Between a clamp hub and a belt pulley too small to be screwed to it, a gearbox needs a coupling piece. It carries the drive of a robot's extension.

- Hub face at z = 0: a raised land, 10.5 across and 0.8 high, and two M4 threads, 8 deep, opposite each other on a 9.75 radius.
- Pulley: its underside rests at z = 9. It has two opposite dogs, 7.8 wide and 3.6 long, from 5.9 to 11.5 off the axis, on a line square to that of the hub's threads.
- Nothing else may stand above z = 9.
- A hexagon shaft, 6.92 across flats, passes through. Seen from above, the line of the hub's threads stands 15 degrees clockwise of two of its corners.
- Torque 1.2 N m in both directions, at up to 1160 rpm.
- The pulley must lift off without tools.
- 4 a year.

Screws and dogs each need two pockets, and they stand square to each other. Four equal notches, 8 wide and 4 deep, therefore serve both. Two take the dogs with 0.2 of side play. The other two take the M4 button heads, which stay 1.8 below the top face.

Under the heads 5 mm remains, so an M4 x 12 screw gets 7 mm of hub thread. The two screws carry 1.2 N m / 19.5 mm = 62 N each.

The notches begin 5.7 from the axis, which leaves 1.5 of wall outside the corners of the 7.2 hexagon bore. Toward the rim they flare; the round edge cuts them off at 12.6 wide, short of the 14 drawn. The disc is 32 across. A recess underneath swallows the hub's land, so the disc lies flat on the hub.

It is printed solid in PLA with the notches up, and no notch needs support.

CAD program (OpenSCAD, mm):

```openscad
// Drive disc. Screwed to a hub through two of its notches; the other two take the spool pulley's dogs. The notches flare toward the rim.

$fn = 96;

LEAD_IN = 0.7;
M4_CLEAR = 4.5;
PRINTED_HEX = 7.2;
LAND_D = 10.5;  // the hub's land, which enters the recess
LAND = 0.8;
HUB_BOLT_R = 9.75;
HUB_BOLT_ANGLE = 75;
HUB_FLOOR = 5;
DISC_D = 32;
DISC_T = 9;
NOTCH_W = 8;
NOTCH_R = 5.7;
NOTCH_MOUTH = 14;
DOG_R = 11.5;
eps = 0.01;

module hexagon(across_flats) {
    circle(r = across_flats / 2 / cos(30), $fn = 6);
}

// A hexagon bore with a lead-in at each end.
module hex_bore(across_flats, z0, z1) {
    translate([0, 0, z0 - eps])
        linear_extrude(z1 - z0 + 2 * eps)
            hexagon(across_flats);
    mouth = across_flats / 2 + LEAD_IN;
    for (end = [[z0, 1], [z1, -1]]) {
        z = end[0];
        way = end[1];
        rotate_extrude()
            polygon([
                [0, z - way * eps],
                [mouth + eps, z - way * eps],
                [mouth - 1, z + way],
                [0, z + way]
            ]);
    }
}

// A round hole along z.
module hole(d, z0, z1) {
    translate([0, 0, z0 - eps])
        cylinder(d = d, h = z1 - z0 + 2 * eps);
}

// Room for a hub's boss or land at z = 0, under a 45 degree roof.
module recess(d, depth) {
    r = d / 2 + 0.15;
    deep = depth + 0.2;
    rotate_extrude()
        polygon([[0, -eps], [r, -eps], [r, deep], [3, deep + r - 3], [0, deep + r - 3]]);
}

module notch() {
    translate([NOTCH_R, -NOTCH_W / 2])
        offset(r = 1.5) offset(delta = -1.5)
            square([DISC_D / 2, NOTCH_W]);
    polygon([
        [DOG_R - 1, NOTCH_W / 2],
        [DOG_R - 1, -NOTCH_W / 2],
        [DISC_D / 2, -NOTCH_MOUTH / 2],
        [DISC_D / 2, NOTCH_MOUTH / 2]
    ]);
}

difference() {
    cylinder(d = DISC_D, h = DISC_T);
    hex_bore(PRINTED_HEX, 0, DISC_T);
    recess(LAND_D, LAND);
    translate([0, 0, HUB_FLOOR])
        linear_extrude(DISC_T)
            for (k = [0:3])
                rotate(90 * k - HUB_BOLT_ANGLE)
                    notch();
    for (k = [0:1])
        rotate(180 * k - HUB_BOLT_ANGLE)
            translate([HUB_BOLT_R, 0, 0])
                hole(M4_CLEAR, 0, DISC_T);
}
```
